- Upper tank of an engine radiator: gathers hot coolant and spreads it over the core's tubes.
- Datum: the middle of the core's header plate. The plate is 136 wide and lies between two uprights whose inner faces are 1,214 apart. Its tubes open over a depth of 104.
- The uprights are steel, 155 wide, and reach 132 above the plate.
- Toward the engine: a hose stub 56 across, bore 52, at 325 to the far side; and a vent stub, bore 5, at 20 to the far side, which brings air and steam.
- On top: a filler neck 56 across, at 20 to the near side.
- The cap opens at 0.7 bar; coolant reaches about 100 °C.
- The core is soldered on; the rest may be welded.
- 200 a year.

At 200 a year a pressed tank would never repay its dies. I cut one S235 blank and fold it into a channel 150 wide, 110 high and 1,214 long, open downward. The uprights serve as its end walls, which saves two pieces.

Two lips turn inward and leave a mouth of 106, just clear of the tubes' openings. Each lip overlaps the header plate by 15, which gives the solder a broad, flat joint.

The wall is 3. The top is the widest flat: at 0.7 bar a strip 144 across, held at its folds, bends to 0.07 × 144² / 12 / 1.5 = 81 MPa.

The hose's hole sits at mid-height, and the vent's 5 hole is 40 above that, close under the roof, where air collects. The filler's 52 hole is in the roof, so the tank fills to the top.

The part in build123d (millimetres):

```python
"""Top tank. The origin is at its mid-height, 55 above the header plate; x points to the engine, y to the far side."""

from math import acos, sin, tan
from build123d import *

SENDER_D = 14
VENT_D = 8
TOP_PIPE_Y = 325
COOLANT_D = 56
RADIATOR_Y = 607
TANK_X = (-1502, -1352)
TANK_H = 110
TANK_T = 3
CORE_DEPTH = 110
RADIATOR_CAP_Y = -20
TANK_DRAIN_AT = (440, -36)
TANK_VENT_AT = (20, 40)
ADD = Mode.ADD
CUT = Mode.SUBTRACT


def bent_line(points, radii, closed=False):
    """Straights through the points, with a tangent arc at each corner that has a radius."""
    points, corners, edges = [Vector(p) for p in points], [], []
    for k, (corner, radius) in enumerate(zip(points, radii)):
        if radius and (closed or 0 < k < len(points) - 1):
            back, on = (points[k - 1] - corner).normalized(), (points[(k + 1) % len(points)] - corner).normalized()
            half = acos(back.dot(on)) / 2
            corners.append((corner + back * (radius / tan(half)), corner + (back + on).normalized() * (radius / sin(half) - radius), corner + on * (radius / tan(half))))
        else:
            corners.append((corner,))
    for k, corner in enumerate(corners):
        if len(corner) == 3:
            edges.append(Edge.make_three_point_arc(*corner))
        following = corners[(k + 1) % len(corners)][0]
        if (closed or k < len(corners) - 1) and (following - corner[-1]).length > 1e-6:
            edges.append(Edge.make_line(corner[-1], following))
    return Wire(edges)


def outline(corners, radius=0):
    """A closed outline through corners (u, v) or (u, v, radius)."""
    return bent_line([c[:2] for c in corners], [c[2] if len(c) > 2 else radius for c in corners], closed=True)


def circle(d, u=0, v=0):
    return Wire.make_circle(d / 2, Plane(origin=(u, v, 0)))


def folded(line, thickness, radius=None):
    """The section of sheet bent along the line, which is one face; the metal lies to its left. The radius is the inside one."""
    radius, points = radius or thickness, [Vector(p[:2]) for p in line]
    runs = [(b - a).normalized() for a, b in zip(points, points[1:])]
    this, other = [], []
    for given, point, before, after in zip(line, points, [runs[0], *runs], [*runs, runs[-1]]):
        turn, inside = before.cross(after).Z, given[2] if len(given) > 2 else radius
        across = point + Vector(0, 0, 1).cross(before + after) * (thickness / (1 + before.dot(after)))
        radii = (0, 0) if abs(turn) < 1e-9 else (inside + thickness, inside) if turn > 0 else (inside, inside + thickness)
        this.append((point.X, point.Y, radii[0]))
        other.append((across.X, across.Y, radii[1]))
    return this + other[::-1]


def prism(axis, shape, start, end, mode=ADD, holes=()):
    """Extrudes an outline along X (drawn in y, z), Y (x, z) or Z (x, y)."""
    plane, way = {"X": (Plane.YZ, Vector(1, 0, 0)), "Y": (Plane.XZ, Vector(0, 1, 0)), "Z": (Plane.XY, Vector(0, 0, 1))}[axis]
    sketch = Face(shape if isinstance(shape, Wire) else outline(shape), list(holes))
    add(Solid.extrude(Pos(way * start) * plane.location * sketch, way * (end - start)), mode=mode)


def disc(axis, d, start, end, at=(0, 0), mode=ADD, bore=0):
    prism(axis, circle(d, *at), start, end, mode, [circle(bore, *at)] if bore else ())


def lipped_channel(width, height, mouth, wall):
    return folded([(-mouth / 2, height), (-width / 2, height), (-width / 2, 0), (width / 2, 0), (width / 2, height), (mouth / 2, height)], wall)


stub_y = TOP_PIPE_Y
core_side = -1
filler = True

half = (TANK_X[1] - TANK_X[0]) / 2
with BuildPart() as header:
    prism("Y", [(u, core_side * (v - TANK_H / 2), r) for u, v, r in lipped_channel(2 * half, TANK_H, CORE_DEPTH - 4, TANK_T)], -RADIATOR_Y, RADIATOR_Y)
    disc("X", COOLANT_D - 4, 0, half, (stub_y, 0), CUT)
    if filler:
        disc("Z", COOLANT_D - 4, 0, TANK_H, (0, RADIATOR_CAP_Y), CUT)
        disc("X", VENT_D - 3, 0, half, TANK_VENT_AT, CUT)
    else:
        disc("X", SENDER_D, 0, half, TANK_DRAIN_AT, CUT)

result = header.part
```
